Each press unit has three of these gears in its reducer, 900 a year in all, and they carry the motor's torque between a 17-tooth sun and a fixed 73-tooth ring, both of module 0.4 and 20°, whose common axis lies 9 mm from the planet's own. Each turns on a 4 mm hardened pin with a 4 x 7 x 10 mm needle cage that has no rings of its own, between two hardened washers, 9 mm across, whose faces stand 10.2 mm apart. A jam puts 0.468 N m on the sun, or 468/(3 x 3.4) = 46 N on each mesh, in either direction; the gear reaches about 2,950 rpm on its pin, in grease at up to 70 °C.

With no outer ring on the needle cage, the gear's bore is itself a bearing race, and that decides the material. 31CrMoV9 takes a harder nitrided case than the usual 42CrMo4. The bore is ground last, to 7.01 mm, which removes any distortion from nitriding and leaves the needles about 0.01 mm of play.

The neighbours give the teeth: (73 - 17)/2 = 28, with an outside diameter of 12 mm. They are cut 0.03 mm thinner than half the pitch, for backlash. Between their roots, 10.2 mm across, and the bore there is a wall of (10.2 - 7.01)/2 = 1.6 mm, which has to carry both meshes, 2 x 46 = 92 N, to the needles.

A width of 10 mm leaves 0.1 mm at each washer. Bore, outside and one face are turned in one chucking, and the teeth are hobbed on the bore so that they run true to it. Chamfers of 0.3 mm take the sharp edges off bore and teeth.

The model, in CadQuery:

```python
"""Planet gear."""

import math
import cadquery as cq

MODULE = 0.4
PLANET_TEETH = 28
BACKLASH = 0.03
PLANET_L = 10
PLANET_BORE = 7
NEEDLE_PLAY = 0.01
TOOTH_EDGE = 0.3


def gear_outline(teeth, tip, root, thicker, turn=90):
    """Involute teeth of 20 degrees, the first at the angle turn; tip and root are in modules from the pitch circle."""
    pitch_r, pressure = MODULE * teeth / 2, math.radians(20)
    base_r, tip_r, root_r = pitch_r * math.cos(pressure), pitch_r + tip * MODULE, pitch_r - root * MODULE
    foot_r = max(base_r, root_r)

    def flank(k, r, side):
        roll = math.acos(min(base_r / r, 1))
        half = (math.pi * MODULE / 2 + thicker) / (2 * pitch_r) + math.tan(pressure) - pressure - math.tan(roll) + roll
        angle = math.radians(turn + 360 * k / teeth) + side * half
        return r * math.cos(angle), r * math.sin(angle)

    outline = cq.Workplane("XZ").moveTo(*flank(0, root_r, -1))
    for k in range(teeth):
        if k > 0:
            outline = outline.lineTo(*flank(k, root_r, -1))
        if foot_r > root_r:
            outline = outline.lineTo(*flank(k, foot_r, -1))
        outline = (
            outline.threePointArc(flank(k, pitch_r, -1), flank(k, tip_r, -1))
            .lineTo(*flank(k, tip_r, 1))
            .threePointArc(flank(k, pitch_r, 1), flank(k, foot_r, 1))
        )
        if foot_r > root_r:
            outline = outline.lineTo(*flank(k, root_r, 1))
    return outline.close()


def tip_diameter(teeth):
    return MODULE * (teeth + 2)


def make_ring(d, bore, length, edge=0.3):
    return (
        cq.Workplane("XZ")
        .circle(d / 2)
        .circle(bore / 2)
        .extrude(-length)
        .edges("%CIRCLE")
        .chamfer(edge)
    )


teeth = gear_outline(PLANET_TEETH, 1.1, 1.25, -BACKLASH, turn=270).extrude(-PLANET_L)
planet = make_ring(tip_diameter(PLANET_TEETH), PLANET_BORE + NEEDLE_PLAY, PLANET_L, TOOTH_EDGE).intersect(teeth)

result = planet
```
